Design the top of a robotic mower's sealed chassis, which also carries its controls. Datum: the tub's rim z = 0, rear axle y = 0, nose toward −y. The rim passes the corners (±46, −358), (±108, −322) and (±108, 94) and carries a seal 1 mm proud. Its 4.2 mm screws stand at x = 0, ±52 (y = −365); ±100 (−337); ±118 (−288, −235, −140, −52, 56); ±85, ±22 (104). A knob with a 22 mm stem turns at (0, −176) to five positions, 72° apart. Its sprung 6.5 mm ball runs at 23 mm radius in an 11.6 mm tube, and users may force it with 4 N m at either end. Gears below reach z = 46, and two rod sockets at (±63, −176) reach z = 51.2. A stop button slides 5 mm on 8 mm sleeves at (±12, −19.5) and may be pressed 43 mm off centre. The button's magnet, in an 11 mm holder at (0, −6), reaches down to z = 60 at rest. A 110 x 140 mm board hangs underneath, round (0, −58). Its four keys at x = ±11, ±33 (y = −76) and its display, seen through 44 x 22 mm at (0, −110), lie under a 104 x 72 mm film that is glued on top round (0, −92). Two M3 rain electrodes stand at (±7, 24) and a vent at (0, 80). The main board, 190 x 130 mm, lies at z = 0 round (0, −21) and needs room above it for its plugs. Four rubber posts stand at (±82, −272) and (±80, 80). Sun and water jets; 20,000 yearly.

Nineteen holes must meet the tub over a length of some 470 mm, so I choose ABS, which shrinks little and evenly, and mould the lid with 3 mm walls. How it stands the sun has to be tested. A lip 9 mm deep drops inside the tub. It locates the lid and keeps the flange flat on the seal between screws.

The knob's deck is 55 mm above the rim, so its underside clears the rod sockets by 0.8 mm. The key deck is 6 mm higher. Five conical dimples hold the ball. One bar, 5 mm high and 17 mm long, ends the knob's turn both ways. It takes 4 / 0.023 = 174 N at about 10 MPa.

The stop button must not jam when pressed at its edge. Its guides are 41 mm long, so it slides freely up to a friction of 41 / (2 x 43) = 0.48. They are drilled to 8.2 mm after moulding, because a cored hole that long would need draft. Screw bosses on the underside carry the board, and spigots locate the posts.

CAD program (CadQuery, mm):

```python
"""Lid. The tub's rim, the brief's z = 0, lies at z = 150 here; x and y are the brief's."""

import math
import cadquery as cq

WALL = 3
DRAFT = 1.5
PIN_DRAFT = 0.6
CORNER_R = WALL / 2
ROOT_R = WALL / 4
POSTS = [(82, -272), (80, 80)]
POST_SCREW = 13
POST_SPIGOT = (5.8, 2.4)
TUB = [(46, -358, 15), (108, -322, 22), (108, 94, 20)]
RIM_Z = 150
LID_SCREWS = [(0, -365), (52, -365), (100, -337), (118, -288), (118, -235), (118, -140), (118, -52), (118, 56), (85, 104), (22, 104)]
LID_LIP = 9
DIAL_DECK, KEY_DECK, DECK_STEP, BOARD_HUMP = 205, 211, -134, 180
HUMP_HALF, HUMP_YS = 104, (-108, 53)
CONSOLE_HALF, CONSOLE_YS = 89, (-247, 48)
DIAL_D = 68
DIAL_STEP = 72
DETENT_R = 23
DETENT_SINK = 1.3
STEM_D = 22
DETENT_BALL = 6.5
KEYPAD = (104, 72, 8)
KEYPAD_Y = -92
FILM = 0.5
KEY_D = 16
KEY_XS, KEY_Y, DISPLAY_Y = (-33, -11, 11, 33), -76, -110
DISPLAY_TOP = 200.8
DISPLAY_SCREWS = [(49, -122), (49, -62), (49, 6)]
STOP_TRAVEL, STOP_POST, PEDESTAL_Z, GUIDE_ZS, STOP_SLEEVE = 5, (12, -19.5), 222, (183, 226), (8, 50)
GUIDE_D, GUIDE_BORE = 14.4, 8.2  # the guides reach down through the display board
STOP_MAGNET_Y, STOP_MAGNET_Z, STOP_MAGNET = -6, 210, (8, 4)
RAIN_PIN, VENT_AT = (7, 24), (0, 80)
CUTTER_Y = -176
PILOT = {2.9: 2.3, 3.5: 2.8, 4.2: 3.35}
CLEAR = {2.9: 3.2, 3.5: 3.9, 4.2: 4.6}


def tan(degrees):
    return math.tan(math.radians(degrees))


def polar(r, degrees, about=(0, 0)):
    return about[0] + r * math.cos(math.radians(degrees)), about[1] + r * math.sin(math.radians(degrees))


def pairs(spots):
    """Each place and its mirror image across x = 0."""
    return [(side * x, *rest) for x, *rest in spots for side in ((1, -1) if x else (1,))]


def whole(half):
    """The corners of a symmetric outline, from those of its +x half, nose first."""
    return [*half, *[(-x, *rest) for x, *rest in reversed(half)]]


def oblong(x0, x1, y0, y1, r=0):
    return [(x1, y0, r), (x1, y1, r), (x0, y1, r), (x0, y0, r)]


def around(x, y, wide, long, r=0):
    return oblong(x - wide / 2, x + wide / 2, y - long / 2, y + long / 2, r)


def outline(corners, z=0, inset=0):
    """The outline through corners (x, y, radius), counter-clockwise, drawn in by inset."""
    spots, turns = [cq.Vector(c[0], c[1], z) for c in corners], []
    for k, spot in enumerate(spots):
        come, go = (spot - spots[k - 1]).normalized(), (spots[(k + 1) % len(spots)] - spot).normalized()
        angle = math.atan2(come.cross(go).z, come.dot(go))
        left = cq.Vector(0, 0, 1).cross(come + go).normalized()
        corner = spot + left * (inset / math.cos(angle / 2))
        r = max(corners[k][2] - math.copysign(1, angle) * inset, 0.3) if corners[k][2] else 0
        reach, bulge = r * abs(math.tan(angle / 2)), math.copysign(r / math.cos(angle / 2) - r, angle)
        turns.append((corner - come * reach, corner + left * bulge, corner + go * reach, r))
    edges = []
    for turn, after in zip(turns, turns[1:] + turns[:1]):
        edges += [cq.Edge.makeThreePointArc(*turn[:3])] if turn[3] else []
        edges.append(cq.Edge.makeLine(turn[2], after[0]))
    return cq.Wire.assembleEdges(edges)


def block(corners, z0, z1, inset=0, draft=DRAFT):
    """A drafted extrusion: it has the outline at z0 and narrows toward z1."""
    return cq.Solid.makeLoft([outline(corners, z0, inset), outline(corners, z1, inset + abs(z1 - z0) * tan(draft))], True)


def peg(d, z0, z1, at=(0, 0), draft=PIN_DRAFT):
    """A round boss or core pin: d across at z0, narrowing toward z1."""
    base, way, high = cq.Vector(at[0], at[1], z0), cq.Vector(0, 0, math.copysign(1, z1 - z0)), abs(z1 - z0)
    if draft:
        return cq.Solid.makeCone(d / 2, d / 2 - high * tan(draft), high, base, way)
    return cq.Solid.makeCylinder(d / 2, high, base, way)


def hole(d, z0, z1, at=(0, 0)):
    return peg(d, z0, z1, at, 0)


def pilot(screw, mouth, end, at):
    """The cored hole of a thread-forming screw."""
    return peg(PILOT[screw], mouth, end, at)


def rib(a, b, thick, z0, z1, draft=PIN_DRAFT):
    """A straight rib from a to b: thick at z0, thinner toward z1."""
    a, b = cq.Vector(a[0], a[1], 0), cq.Vector(b[0], b[1], 0)
    across = cq.Vector(0, 0, 1).cross(b - a).normalized() * (thick / 2)
    return block([(p.x, p.y, 0) for p in (a - across, b - across, b + across, a + across)], z0, z1, draft=draft)


def group(shapes):
    return cq.Workplane().newObject(shapes)


def sharp_edges(body, inside, low, high):
    """The edges at which two faces meet at over 25 degrees, in an inside corner or an outside one, with their middles between two heights."""
    solid, found = body.solids().val(), []
    for edge in solid.Edges():
        faces = edge.ancestors(solid, "Face").Faces()
        if len(faces) != 2:
            continue
        middle = edge.positionAt(0.5)
        if low - 0.01 < middle.z < high + 0.01:
            first, second = (face.normalAt(middle) for face in faces)
            # a small step square to the bisector stays in the material only at an inside corner
            if math.degrees(first.getAngle(second)) > 25 and solid.isInside(middle + (first - second).normalized() * 0.02) == inside:
                found.append(edge)
    return body.newObject(found)


def inside_corners(body, low=-math.inf, high=math.inf):
    return sharp_edges(body, True, low, high)


def outside_corners(body, low=-math.inf, high=math.inf):
    return sharp_edges(body, False, low, high)


def eased(solid, r, low=-math.inf, high=math.inf):
    """The solid with its outside corners between two heights rounded."""
    return outside_corners(cq.Workplane(obj=solid), low, high).fillet(r).val()


DIAL_RANGE, DETENT_TUBE, STOP_PEG, STOP_PEG_TOP, LID_FLANGE = 2 * DIAL_STEP, 11.6, 4, DIAL_DECK + 5, 7

top = RIM_Z + WALL
console = whole([(CONSOLE_HALF, CONSOLE_YS[0], 46), (CONSOLE_HALF, CONSOLE_YS[1], 20)])
hump = oblong(-HUMP_HALF, HUMP_HALF, *HUMP_YS, 10)
pedestal, well, well_z = oblong(-25, 25, STOP_POST[1] - 13, STOP_MAGNET_Y + 13, 6), (0, STOP_MAGNET_Y), STOP_MAGNET_Z - STOP_TRAVEL - 0.5
dial = (0, CUTTER_Y)


def step(wall):
    return (
        cq.Workplane("YZ", origin=(-150, 0, 0))
        .polyline([(-300, DIAL_DECK - wall), (DECK_STEP - 3 + wall * 0.6, DIAL_DECK - wall),
                   (DECK_STEP + 1 + wall * 0.6, KEY_DECK + 1 - wall), (-300, KEY_DECK + 1 - wall)])
        .close()
        .extrude(300)
    )


room = cq.Workplane(obj=block(console, RIM_Z - 1, KEY_DECK - WALL, WALL)).cut(step(WALL))
room = outside_corners(room, KEY_DECK - WALL).edges("<Y").fillet(CORNER_R)  # the step between the decks first, then all round
room = inside_corners(room).fillet(CORNER_R + WALL)
room = outside_corners(room, RIM_Z).fillet(CORNER_R)
room = room.union(group([
    eased(block(hump, RIM_Z - 1, BOARD_HUMP - WALL, WALL), CORNER_R, RIM_Z),
    eased(block(pedestal, KEY_DECK - WALL - 1, PEDESTAL_Z - WALL, WALL), CORNER_R, KEY_DECK),
]))

lid = cq.Workplane(obj=block(console, RIM_Z, KEY_DECK)).cut(step(0))
lid = outside_corners(lid, KEY_DECK).edges("<Y").fillet(CORNER_R)
lid = inside_corners(lid).fillet(CORNER_R)
lid = outside_corners(lid, top).fillet(CORNER_R + WALL)
lid = lid.union(group([
    block(whole(TUB), RIM_Z, top, -LID_FLANGE),
    eased(block(hump, RIM_Z, BOARD_HUMP), CORNER_R + WALL, top),
    block(pedestal, KEY_DECK - 1, PEDESTAL_Z),
]))
lid = inside_corners(lid).fillet(CORNER_R)

# the lip locates the lid in the tub, and keeps it flat on the seal between its screws
lip = cq.Workplane(obj=block(whole(TUB), RIM_Z + 1, RIM_Z - LID_LIP, WALL + 0.3, 2)).cut(
    cq.Workplane(obj=block(whole(TUB), RIM_Z + 1, RIM_Z - LID_LIP, WALL + 2.7, -PIN_DRAFT)))
lid = lid.union(lip)
lid = inside_corners(lid, high=RIM_Z).fillet(ROOT_R)
lid = lid.cut(room)

feet = [(x + dx, y) for x, y in pairs(POSTS) for dx in (-POST_SCREW, POST_SCREW)]
lid = lid.union(group([
    *[peg(11, RIM_Z, top, at, DRAFT) for at in pairs(LID_SCREWS)],
    *[peg(7.4, RIM_Z + 1, RIM_Z - 10, at) for at in feet],
    *[peg(POST_SPIGOT[0], RIM_Z + 1, top + POST_SPIGOT[1], at) for at in feet],
    *[peg(6.4, KEY_DECK - 1, DISPLAY_TOP, at) for at in pairs(DISPLAY_SCREWS)],
    *[peg(GUIDE_D, PEDESTAL_Z - 1, end, at) for at in pairs([STOP_POST]) for end in GUIDE_ZS],
    peg(STOP_MAGNET[0] + 8, PEDESTAL_Z - 1, well_z - 1.5, well),
    peg(STEM_D + 7.4, DIAL_DECK - 1, DIAL_DECK + 5, dial, 1),
]))

beyond = DIAL_RANGE + math.degrees(2 * math.asin((DETENT_TUBE + STOP_PEG) / 4 / DETENT_R))
ends = [polar(DETENT_R, side * beyond - 90, dial) for side in (1, -1)]  # one bar stops the dial both ways
lid = lid.union(group([
    *[peg(STOP_PEG, DIAL_DECK - 1, STOP_PEG_TOP, at) for at in ends],
    rib(*ends, STOP_PEG - 0.4, DIAL_DECK - 1, STOP_PEG_TOP),
]))

lid = lid.cut(group([
    *[hole(CLEAR[4.2], RIM_Z, top, at) for at in pairs(LID_SCREWS)],
    hole(6, RIM_Z, top, VENT_AT),
    *[pilot(3.5, top + POST_SPIGOT[1], RIM_Z - 8, at) for at in feet],
    *[pilot(2.9, DISPLAY_TOP, KEY_DECK - 1.6, at) for at in pairs(DISPLAY_SCREWS)],
    *[hole(GUIDE_BORE, *GUIDE_ZS, at) for at in pairs([STOP_POST])],
    *[peg(STOP_SLEEVE[0] + 2.4, GUIDE_ZS[1], GUIDE_ZS[1] - 2, at) for at in pairs([STOP_POST])],
    peg(STOP_MAGNET[0] + 4.6, PEDESTAL_Z, well_z, well),
    *[hole(3.2, KEY_DECK - WALL, KEY_DECK, at) for at in pairs([RAIN_PIN])],
    *[hole(5.3, KEY_DECK - 0.8, KEY_DECK, at) for at in pairs([RAIN_PIN])],
    hole(STEM_D + 0.4, DIAL_DECK - WALL, DIAL_DECK + 5, dial),
    hole(STEM_D + 3.2, DIAL_DECK + 2.4, DIAL_DECK + 5, dial),
    block(around(0, KEYPAD_Y, *KEYPAD), KEY_DECK - FILM, KEY_DECK + 1, -0.2, -2),
]))
lid = lid.cut(group([
    block(around(0, DISPLAY_Y, 44, 22, 2), KEY_DECK - WALL, KEY_DECK, draft=0),
    *[hole(KEY_D, KEY_DECK - WALL, KEY_DECK, (x, KEY_Y)) for x in KEY_XS],
]))

dimple = DETENT_BALL / 2 * math.sqrt(2) - DETENT_BALL / 2 + DETENT_SINK  # depth of a 90 degree cone
for angle in range(-90 - DIAL_RANGE, -89 + DIAL_RANGE, DIAL_STEP):  # a detent and an engraved tick for each cutting height
    lid = lid.cut(group([
        peg(2 * dimple, DIAL_DECK, DIAL_DECK - DETENT_SINK - 0.3, polar(DETENT_R, angle, dial), 45),
        rib(polar(DIAL_D / 2 + 1, angle, dial), polar(DIAL_D / 2 + 6, angle, dial), 1.8, DIAL_DECK + 0.1, DIAL_DECK - 0.5, 10),
    ]))

result = lid
```
